Inside a sealed robot hull, the drive electronics need a shelf above the gearmotors. Positions are x, y in mm from the shelf's middle.

- It rests on two level ledges with M6 threads at (±166, ±85).
- It goes in from above through a hatch 356 wide, and all screws are reached from above.
- Terminal boxes underneath come within 3.5 of the ledges' tops.
- Motor driver, 1.3 kg and warm: M4 screws at (0, −2) and (0, 112).
- Fuse: M4 at (100, −109) and (100, −61). Contactor: M4 at (−20, −119) and (−20, −51). All ears are 2.5 thick.
- Cable clips, M4: (−90, −60), (−168, −55), (156, −55).
- A 60 mm fan, 25 thick, blows through at (−127, 10). Its M4 screws are 25 off its middle both ways, on one diagonal.
- Jolts from rubble. 120 a year.

There is no room for nuts below and no hand can reach there, so every unit screws straight into the shelf. That sets the thickness. An M4 × 8 screw through a 2.5 mm ear reaches 5.5 mm down, and a 6 mm plate takes all of it as thread without a tip coming out above the terminal boxes.

The plate is flat, laser-cut 5052 aluminium, 352 × 280 mm, with the M4 holes tapped afterwards. It passes the hatch with 2 mm on each side. Aluminium spreads the driver's heat and keeps the plate at about 1.5 kg; steel would weigh nearly three times that.

A 56 mm hole under the fan lets it move air between the spaces above and below. The four ledge holes are 6.6 mm, and the corners are rounded to 6 mm.

The model, in OpenSCAD:

```openscad
// Power shelf.

$fn = 96;
eps = 0.01;

CLEAR_M6 = 6.6;  // ISO 273 medium

TRAY_SCREW_X = 166;
TRAY_SCREW_SPAN = 170;
TRAY_W = 352;
SHELF_L = 280;
TRAY_T = 6;
// size, centre, screw span
DRIVER = [[190, 100, 45], [0, 55], 114];
FUSE = [[90, 34, 24], [100, -85], 48];
CONTACTOR = [[64, 54, 58], [-20, -85], 68];
FAN_AT = [-127, 10];
FAN_SIZE = 60;
FAN_SCREWS = [[-25, -25], [25, 25]];
SHELF_CLIPS = [["minus", [-90, -60], 8], ["whip", [-168, -55], 3], ["video", [156, -55], 3]];

function corners(across, along) =
    [for (i = [-1, 1], j = [-1, 1]) [i * across / 2, j * along / 2]];

function unit_screws(unit) =
    [for (j = [-1, 1]) unit[1] + [0, j * unit[2] / 2]];

function plate_screws(units, clips) = concat(
    [for (unit = units, p = unit_screws(unit)) p],
    [for (clip = clips) clip[1]]
);

SHELF_HOLES = plate_screws([DRIVER, FUSE, CONTACTOR], SHELF_CLIPS);

// Plain holes that go down through a plate from z = 0.
module holes(points, diameter, depth) {
    for (p = points)
        translate([p[0], p[1], -depth - eps])
            cylinder(d = diameter, h = depth + 2 * eps);
}

module carrier_plate(length, screws) {
    difference() {
        linear_extrude(TRAY_T)
            offset(r = 6)
                square([TRAY_W - 2 * 6, length - 2 * 6], center = true);
        translate([0, 0, TRAY_T]) {
            holes(corners(2 * TRAY_SCREW_X, TRAY_SCREW_SPAN), CLEAR_M6, TRAY_T);
            holes(screws, 4, TRAY_T);
        }
    }
}

module shelf() {
    difference() {
        carrier_plate(SHELF_L, SHELF_HOLES);
        translate([FAN_AT[0], FAN_AT[1], TRAY_T]) {
            holes([[0, 0]], FAN_SIZE - 4, TRAY_T);
            holes(FAN_SCREWS, 4, TRAY_T);
        }
    }
}

shelf();
```
